A robot carriage needs its main plate: from the plate's middle, x along the track, it sits on six rail blocks at x −400, 0 and 400, y ±340, each with four M10 threads on 52 × 72 mm, and carries an arm with its axis at x −165, y 0, turned 75° clockwise from above, on four M20 screws (380 mm along the arm × 360 across, their middle 15 ahead of the axis) and two 16 mm pins (220 ahead of it, 100 to each side). A motor 130 mm square stands up through it at x 365, y −179, its cable beside it towards the middle, and its drive hangs from four M10 screws 87 mm along and 35 mm across from the motor's axis, which must slide 6 mm across the track; fixed guards reach over the plate's edges to y ±354, 21 mm above the blocks. On top it also takes the energy chain's tow arm, on three M8 screws at x −240, −190 and −140, y 310, and a grease pump, on four M6 screws in a 96 mm square about x 412, y 70. Underneath, on two screws each, hang four stop blocks (M10, 30 mm apart along the track, at x ±425, y ±270) and, all on M6, four limit switches (28 along, at x −430 and −170, y −202, and at x 170 and 430, y 202), two push blocks that shift the drive (32 along, at x 278 and 452, y −95), a grease distributor (92 along, at x 200, y 60) and two cable holders (46 across, at x −190 and 90, y 90). Cables pass through a 50 mm hole at x −315, y 262, and the pump's hose and cable through one of 24 mm at x 415, y −18. The arm tilts the plate with 1.9 kN·m at rest and 7.8 in a stop, with its payload 2.27 m out; 40 a year, at most 970 mm long.

Stiffness decides this plate. Taken as a beam 960 mm wide over the 680 mm between rails, 35 mm of steel turns by 0.00015 rad under 1.9 kN·m, which is 0.34 mm at the payload. At 25 mm it would be 0.93.

It is 960 × 780 mm in S355, flame-cut from 40 mm plate, stress-relieved, then milled on both sides so that the blocks sit flat.

Beyond y ±348 the top is cut down to 18 mm, so the edges pass 3 mm under the guards. The outer block screws stand in these rebates. All block screws are sunk to 7 mm of grip.

The motor's opening leaves about 5 mm round it, with a notch for the cable. Four slots, 11 mm wide, give the drive its 6 mm. The M20 threads go right through.

CAD program (build123d, mm):

```python
"""Carriage plate."""

import math
from typing import NamedTuple
from build123d import *

PX = (1, 0, 0)
PY = (0, 1, 0)
PZ = (0, 0, 1)
NZ = (0, 0, -1)
PITCH = {3: 0.5, 4: 0.7, 5: 0.8, 6: 1, 8: 1.25, 10: 1.5, 12: 1.75, 16: 2, 20: 2.5}
TAP_DRILL = {3: 2.5, 4: 3.3, 5: 4.2, 6: 5, 8: 6.8, 10: 8.5, 12: 10.2, 16: 14, 20: 17.5}
POINT, JIG_POINT = 140, 118  # angle of a drill's point, on the mill and on the drill press
ROUGH_BREAK = 1


class Holes(NamedTuple):
    """Like holes, with their mouths at these points of a face that looks along out."""
    at: list
    out: tuple
    d: float
    depth: float
    kind: str = "drill"  # drill, tap or ream
    blind: bool = False
    counterbore: tuple = ()  # diameter, depth
    countersink: float = 0
    above: float = 0  # metal that may stand over the mouth
    jig: bool = False  # a blind hole from the drill press, which reams as deep as it drills


class Fold(NamedTuple):
    """Bent sheet: one face of its section in (y, z), with the metal on the left, drawn out along x."""
    line: list
    t: float
    radius: float
    width: float


def grid(xs, ys, zs):
    return [(x, y, z) for x in xs for y in ys for z in zs]


def both(v, about=0):
    return (about - v, about + v)


def plane(at, out):
    """A work plane that looks along out; its x is the piece's x, or y on an end face."""
    normal = Vector(out).normalized()
    across = Vector(PY if abs(normal.X) > 0.9 else PX)
    return Plane(at, across - normal * across.dot(normal), normal)


def rectangle(x0, y0, x1, y1, r=0):
    return [(x0, y0, r), (x1, y0, r), (x1, y1, r), (x0, y1, r)]


MODULE, MODULES = 2000, 5
LENGTH = MODULE * MODULES
RISER_TOP = 710
SEAT_T = 20
SHIM_T = 5
SLEEPER_T, SLEEPER_Z = 15, RISER_TOP + SEAT_T + SHIM_T
BED_W, BED_Z = 800, SLEEPER_Z + SLEEPER_T
BEAM_W = 120
BEAM_H = 100
RAIL_Y = (BED_W - BEAM_W) / 2
BEAM_INSIDE = BED_W / 2 - BEAM_W
PAD_T = 20
RAIL_Z = BED_Z + BEAM_H + PAD_T
RACK_LINE = 26
RACK_TOOTH = 10
PINION_TEETH = 28
PINION_R = PINION_TEETH * RACK_TOOTH / (2 * math.pi)
RACK_BACK = 30
RACK_Y = RACK_BACK - BEAM_INSIDE
BUFFER_L = 60
BUFFER_Y = 270
FLAG_Y = 200
FLAG_Z = 835
FLAG = Fold([(0, 45), (0, 0), (340, 0)], 5, 8, 50)
OVERTRAVEL = 20
CARRIAGE_X, CARRIAGE_L, CARRIAGE_W, CARRIAGE_T = 9465, 960, 780, 35
REBATE_Y, REBATE_Z = 348, 18  # the plate's edges run under the guards
BLOCK_H = 42
BLOCK_X = (-400, 0, 400)
BLOCK_BOLT_X, BLOCK_BOLT_Y, BLOCK_GRIP = both(26), both(36), 7
CARRIAGE_Z = RAIL_Z + BLOCK_H
CARRIAGE_OUTLINE = rectangle(-CARRIAGE_L / 2, -CARRIAGE_W / 2, CARRIAGE_L / 2, CARRIAGE_W / 2, 12)
BLOCK_HOLES = [Holes(grid([x + d for x in BLOCK_X for d in BLOCK_BOLT_X], both(RAIL_Y + dy), [top]), PZ, 11, top, counterbore=(18, top - BLOCK_GRIP))
               for dy, top in zip(BLOCK_BOLT_Y, (CARRIAGE_T, REBATE_Z))]
DRIVE_X, DRIVE_Y = 365, RACK_Y + RACK_LINE + PINION_R
DRIVE_OPENING = [(DRIVE_X + x, y, r) for x, y, r in ((-70, -250, 12), (70, -250, 12), (70, -109, 12),
        (35, -109, 5), (35, -60, 12), (-35, -60, 12), (-35, -109, 5), (-70, -109, 12))]
POST_X = both(87)
POST_BOLT_Y = both(35)
MESH_TRAVEL = 6
SLOT_AT = grid([DRIVE_X + x for x in POST_X], [DRIVE_Y + y for y in POST_BOLT_Y], [CARRIAGE_T])
SLOT_W, SLOT_HEAD_W, SLOT_SINK = 11, 22, 14
PUSH_BLOCK = (50, 20, 30)
PUSH_Y = -95
PUSH_X = [DRIVE_X + POST_X[0], DRIVE_X + POST_X[1]]
PUSH_BOLT_HOLES = Holes(grid(both(16), [0], [0]), NZ, 6.6, PUSH_BLOCK[2])
STOP_BLOCK = (60, 36, 52)
STOP_X = LENGTH - BUFFER_L - OVERTRAVEL - STOP_BLOCK[0] / 2 - CARRIAGE_X
STOP_HOLES = Holes(grid(both(15), [0], [0]), NZ, 11, STOP_BLOCK[2], counterbore=(18, 11))
SENSOR = 40
SWITCH_AT = [(-430, -FLAG_Y), (-170, -FLAG_Y), (170, FLAG_Y), (430, FLAG_Y)]
SWITCH_Z = FLAG_Z + FLAG.t + 4 + SENSOR / 2 - CARRIAGE_Z
SWITCH_BRACKET = Fold([(0, SWITCH_Z - SENSOR / 2), (0, 0), (-40, 0)], 4, 4, 64)
SWITCH_BOLT_X = both(14)
SWITCH_BOLT_Y = -26
SWITCH_BACK = SENSOR / 2 + SWITCH_BRACKET.t
PUMP_AT = (412, 70)
PUMP_BOLTS = both(48)
DISTRIBUTOR_AT = (200, 60)
DISTRIBUTOR_BOLTS = both(46)
HOLDER_X = (-190, 90)
HOLDER_Y = 90
HOLDER_BOLT_Y = both(23)
HOSE_HOLE, CABLE_HOLE = ((415, -18), 24), ((-315, 262), 50)
ARM_X, ARM_YAW = -165, -75
ARM_BOLTS, ARM_DOWELS = grid((-175, 205), both(180), [0]), [(220, -100, 0), (220, 100, 0)]
ON_CARRIAGE = Pos(ARM_X, 0, CARRIAGE_T) * Rot(0, 0, ARM_YAW)
TOW_X = 9295
TOW_BOLT_X, TOW_BOLT_Y = (-70, -20, 30), 310


def on_plate(points, z):
    return [(x, y, z) for x, y in points]


CARRIAGE_TOP_HOLES = [
    *BLOCK_HOLES,
    Holes([tuple((ON_CARRIAGE * Pos(p)).position) for p in ARM_BOLTS], PZ, 20, CARRIAGE_T, "tap"),
    Holes([tuple((ON_CARRIAGE * Pos(p)).position) for p in ARM_DOWELS], PZ, 16, 22, "ream", True),
    Holes(grid([TOW_X - CARRIAGE_X + x for x in TOW_BOLT_X], [TOW_BOLT_Y], [CARRIAGE_T]), PZ, 8, 16, "tap", True),
    Holes(on_plate([(PUMP_AT[0] + x, PUMP_AT[1] + y) for x in PUMP_BOLTS for y in PUMP_BOLTS], CARRIAGE_T), PZ, 6, 12, "tap", True)]
LIFTING_HOLES = Holes(grid((-445, 220), both(130), [CARRIAGE_T]), PZ, 8, CARRIAGE_T, "tap")  # for lifting eyes; they also hold the plate on the mill
CARRIAGE_UNDER_HOLES = [
    Holes(grid([x + p[0] for x in both(STOP_X) for p in STOP_HOLES.at], both(BUFFER_Y), [0]), NZ, 10, 21, "tap", True),
    Holes(on_plate([(x + p[0], PUSH_Y) for x in PUSH_X for p in PUSH_BOLT_HOLES.at] + [(DISTRIBUTOR_AT[0] + x, DISTRIBUTOR_AT[1]) for x in DISTRIBUTOR_BOLTS]
                   + [(x, HOLDER_Y + y) for x in HOLDER_X for y in HOLDER_BOLT_Y]
                   + [(x + d, y - math.copysign(1, y) * (SWITCH_BACK + SWITCH_BOLT_Y)) for x, y in SWITCH_AT for d in SWITCH_BOLT_X], 0), NZ, 6, 12, "tap", True)]


def trace(points):
    """A closed outline of corners (u, v) or (u, v, radius), as steps (start, end, middle of the arc or None, signed radius)."""
    corners = []
    for a, b, c in zip([points[-1], *points], points, [*points[1:], points[0]]):
        here, r = Vector(b[:2]), b[2] if len(b) > 2 else 0
        back, on = (Vector(a[:2]) - here).normalized(), (Vector(c[:2]) - here).normalized()
        half = math.radians(back.get_angle(on)) / 2
        side = r / math.tan(half)
        middle = here + (back + on).normalized() * (r / math.sin(half) - r) if r else None
        corners.append((here + back * side, here + on * side, middle, math.copysign(r, on.cross(back).Z)))
    steps = []
    for (start, end, middle, r), following in zip(corners, [*corners[1:], corners[0]]):
        steps += [(start, end, middle, r)] * bool(r) + [(end, following[0], None, 0)] * ((following[0] - end).length > 1e-6)
    return steps


def outline(points, on=Plane.XY):
    """The sketch of an outline on a work plane."""
    edges = [Edge.make_three_point_arc(start, middle, end) if r else Edge.make_line(start, end) for start, end, middle, r in trace(points)]
    face = Face(Wire(edges))
    return on * (face if face.normal_at().Z > 0 else -face)


def drilled_depth(h):
    """How deep the drill's full diameter goes under a blind thread or reamed seat."""
    return h.depth + {"tap": 2 * PITCH.get(h.d, 0), "ream": 0 if h.jig else 1, "drill": 0}[h.kind]


def drill_size(h):
    return {"tap": TAP_DRILL.get(h.d), "ream": round(h.d - 0.2, 1), "drill": h.d}[h.kind]


def drill(*patterns):
    for h in patterns:
        r, core = h.d / 2, drill_size(h) / 2
        if h.counterbore:
            mouth = [(h.counterbore[0] / 2, h.above), (h.counterbore[0] / 2, -h.counterbore[1]), (r, -h.counterbore[1])]
        else:
            mouth = [(h.countersink / 2, 0), (r, r - h.countersink / 2)] if h.countersink else [(r, h.above)]
        floor = [(core, -depth) for depth in sorted({h.depth, drilled_depth(h)})] * (h.blind and h.kind != "drill")
        tip = drilled_depth(h) + core / math.tan(math.radians((JIG_POINT if h.jig else POINT) / 2)) if h.blind else h.depth
        tool = Solid.revolve(outline([(0, h.above), *mouth, (r, -h.depth), *floor, (0, -tip)], Plane.XZ), 360, Axis.Z)
        add([plane(p, h.out).location * tool for p in h.at], mode=Mode.SUBTRACT)


with BuildPart() as carriage:
    with BuildSketch():
        add(outline(CARRIAGE_OUTLINE))
        add(outline(DRIVE_OPENING), mode=Mode.SUBTRACT)
        for at, d in (HOSE_HOLE, CABLE_HOLE):
            with Locations(at):
                Circle(d / 2, mode=Mode.SUBTRACT)
    extrude(amount=CARRIAGE_T)
    for s in (1, -1):
        extrude(outline(rectangle(s * REBATE_Y, REBATE_Z, s * CARRIAGE_W, CARRIAGE_T), Plane.YZ), CARRIAGE_L, both=True, mode=Mode.SUBTRACT)
    (underside,), rebates, (top,) = carriage.faces().filter_by(Axis.Z).group_by(Axis.Z)
    chamfer([*underside.outer_wire().edges(), *rebates.edges().filter_by(lambda edge: abs(edge.center().Y) > REBATE_Y + ROUGH_BREAK),
             *top.edges().filter_by(lambda edge: not edge.is_closed)], ROUGH_BREAK)
    for width, depth in ((SLOT_W, CARRIAGE_T), (SLOT_HEAD_W, SLOT_SINK)):
        with BuildSketch(Plane.XY.offset(CARRIAGE_T)):
            with Locations([p[:2] for p in SLOT_AT]):
                SlotCenterToCenter(MESH_TRAVEL, width, rotation=90)
        extrude(amount=-depth, mode=Mode.SUBTRACT)
    drill(*CARRIAGE_TOP_HOLES, *CARRIAGE_UNDER_HOLES, LIFTING_HOLES)

result = carriage.part
```
